At each front corner of a drone's body, a post holds two deck plates 38.5 mm apart, carries one end of the nose panel and backs the foam pad that stops the battery. Taking the axis of the M3 tie screw that passes down through both decks as datum, the decks' straight front edge lies 11.5 mm ahead and ends 3 mm outboard, from where both decks widen, a 2 mm dowel in each deck sits 7 mm ahead, and the battery keeps the space more than 4 mm inboard and less than 4.5 mm ahead. The panel is 1.5 mm thick, flush with the front edge, ends 2.1 mm inboard and has its M2.5 screw 14.5 mm inboard at mid height; a hard landing puts about 18 N of battery push on each post, and 300 are needed a year, for left and right corners.

The tie screw, the panel and the battery pad ask for an L in plan. I mill it from 6061-T6 bar, 38.5 mm long.

The outer leg is 6 x 16 mm and fills all but 1 mm of the strip between the end of the decks' front edge and the battery's side. The 3.2 mm screw hole leaves 1.4 mm of metal on each side there. A 3.5 mm thick tongue reaches inboard to 18 mm from the screw. It lies 1.5 mm behind the front edge, so the panel sits flush, and its M2.5 thread goes right through. Its back face carries the battery pad.

Each end has a 2 mm dowel bore, 5.5 mm deep, because one screw alone would let the post turn. The holes are drilled and tapped in a jig. Everything is symmetrical about mid height, so the same piece turned over serves the other corner. The outer front edge has a 2 mm radius.

The model, in CadQuery:

```python
"""Upper nose post."""

import cadquery as cq

CLEAR = {2: 2.2, 2.5: 2.7, 3: 3.2, 4: 4.3}
DOWEL_D = 2
DOWEL_SEAT = 5.5
PLATE, PANEL, DECK = 1.5, 1.5, 40
BAY = DECK - PLATE
END_X, END_Y = 45, 92  # corners of nose and tail
PLATE_R = 2
SLOT_X, SLOT_Y = 39, -87  # the battery's way through the deck under this post
POST_Y, TIE_X, TIE_Y, DOWEL_Y = 76, 42, 80.5, 87.5  # inner face of the posts, their tie screws and their dowels
PANEL_X, PANEL_SCREW_X, TONGUE_X = 40, 27.5, 24


def post_holes(post, row):
    """The tie screw passes through the upper posts. A dowel beside it keeps each end square."""
    dowel = (
        cq.Workplane("XY", origin=(0, row * (DOWEL_Y - TIE_Y), BAY / 2))
        .circle(DOWEL_D / 2)
        .extrude(-DOWEL_SEAT)
    )
    tie = cq.Workplane("XY").circle(CLEAR[3] / 2).extrude(BAY / 2, both=True)
    return post.cut(dowel).cut(dowel.mirror("XY")).cut(tie)


corners = [(END_X, -END_Y), (END_X, -POST_Y), (SLOT_X, -POST_Y), (SLOT_X, SLOT_Y), (TONGUE_X, SLOT_Y), (TONGUE_X, PANEL - END_Y), (PANEL_X, PANEL - END_Y), (PANEL_X, -END_Y)]
post = (
    cq.Workplane("XY")
    .polyline([(x - TIE_X, y + TIE_Y) for x, y in corners])
    .close()
    .extrude(BAY / 2, both=True)
    .edges("|Z")
    .edges(">X")
    .edges("<Y")
    .fillet(PLATE_R)
)
post = post_holes(post, -1)
panel_screw = (
    cq.Workplane("XZ", origin=(PANEL_SCREW_X - TIE_X, TIE_Y - END_Y, 0))
    .circle(2.5 / 2)
    .extrude(-(END_Y - POST_Y))
)

result = post.cut(panel_screw)
```
